Two parallel aluminium plates, each 12 mm thick, carry a belt drive between them on a robot's moving carriage. This part holds them 66 mm apart at one end; another support does so at the far end, with a dowel into each plate. Shafts run from plate to plate, so the plates must stay in line after they have been taken apart. The room between them is 24 mm along the arm, from the plates' edge to a turning roller, and 115 mm high. The belt can push the front plate with up to 250 N along the arm, in both directions, many times a minute; assume that this part takes all of it. The plates can be drilled to suit. The carriage is lifted, so keep the part light. Yearly need: 300.

Alignment matters more than strength here. I use a plain block of 6061, 20 x 110 mm and 66 mm long, milled so that its two ends are parallel. It leaves 1 mm to the roller if its outer side stands 3 mm inside the plates' edge.

Even as a cantilever the block sees only 250 x 66 / 7333 = 2.3 MPa, so the section comes from the fastenings and the footprint. Each end has two M6 threads, 52 mm apart and 12.5 mm deep, with a 5 mm dowel hole midway between them. The dowel returns the plate to its place, but alone it would let the plate swing by the play of the screws; the far support's dowel stops that. The screws hold the plate against the long end face, which keeps it square to the block.

The dowel is pressed into the block at the front end and slides into it at the rear, so each plate comes away cleanly.

The model, in FreeCAD:

```python
"""Spacer. Origin: middle of the rear end face; x runs along the arm, the front end is at y = -66, and z is up."""

import math
import FreeCAD as App
import Part
from FreeCAD import Vector

FRONT = Vector(0, -1, 0)
BACK = Vector(0, 1, 0)
PITCH = {3: 0.5, 4: 0.7, 5: 0.8, 6: 1, 8: 1.25, 10: 1.5, 12: 1.75, 16: 1.5, 32: 1.5}
DOWEL_D = 5
DOWEL_DEPTH = 6
SLIP = 0.02  # added to the diameter of a hole that a dowel slides into
TIGHT = 0.02  # off the diameter of a hole that a pin or bearing is pressed into
SPAN = 66
SPACER = (20, 110)
SPACER_SCREWS = [(0, -10), (0, 42)]
SPACER_DOWEL = [(0, 16)]


def on_y(y, points):
    return [Vector(x, y, z) for x, z in points]


def bore(shape, points, way, d, depth, lead_in=0, drill_point=False):
    inward = way * -1
    for p in points:
        shape = shape.cut(Part.makeCylinder(d / 2, depth, p, inward))
        if lead_in:
            shape = shape.cut(Part.makeCone(d / 2 + lead_in, d / 2, lead_in, p, inward))
        if drill_point:
            tip = d / 2 / math.tan(math.radians(70))
            shape = shape.cut(Part.makeCone(d / 2, 0, tip, p + inward * depth, inward))
    return shape


def tapped(shape, points, way, m, depth):
    shape = bore(shape, points, way, m, depth)
    return bore(shape, points, way, round(m - PITCH[m], 1), depth + 2 * PITCH[m], drill_point=True)


def dowel_holes(shape, points, way, pressed=False):
    d = DOWEL_D - TIGHT if pressed else DOWEL_D + SLIP
    shape = bore(shape, points, way, d, DOWEL_DEPTH + 0.5, lead_in=0.3)
    return bore(shape, points, way, DOWEL_D - 0.2, DOWEL_DEPTH + 1.5, drill_point=True)


size = SPACER
screws = SPACER_SCREWS
dowels = SPACER_DOWEL

block = Part.makeBox(size[0], SPAN, size[1], Vector(-size[0] / 2, -SPAN, -size[1] / 2))
for y, way, pressed in ((0, BACK, False), (-SPAN, FRONT, True)):
    block = tapped(block, on_y(y, screws), way, 6, 12.5)
    block = dowel_holes(block, on_y(y, dowels), way, pressed=pressed)

result = block.removeSplitter()
Part.show(result)
```
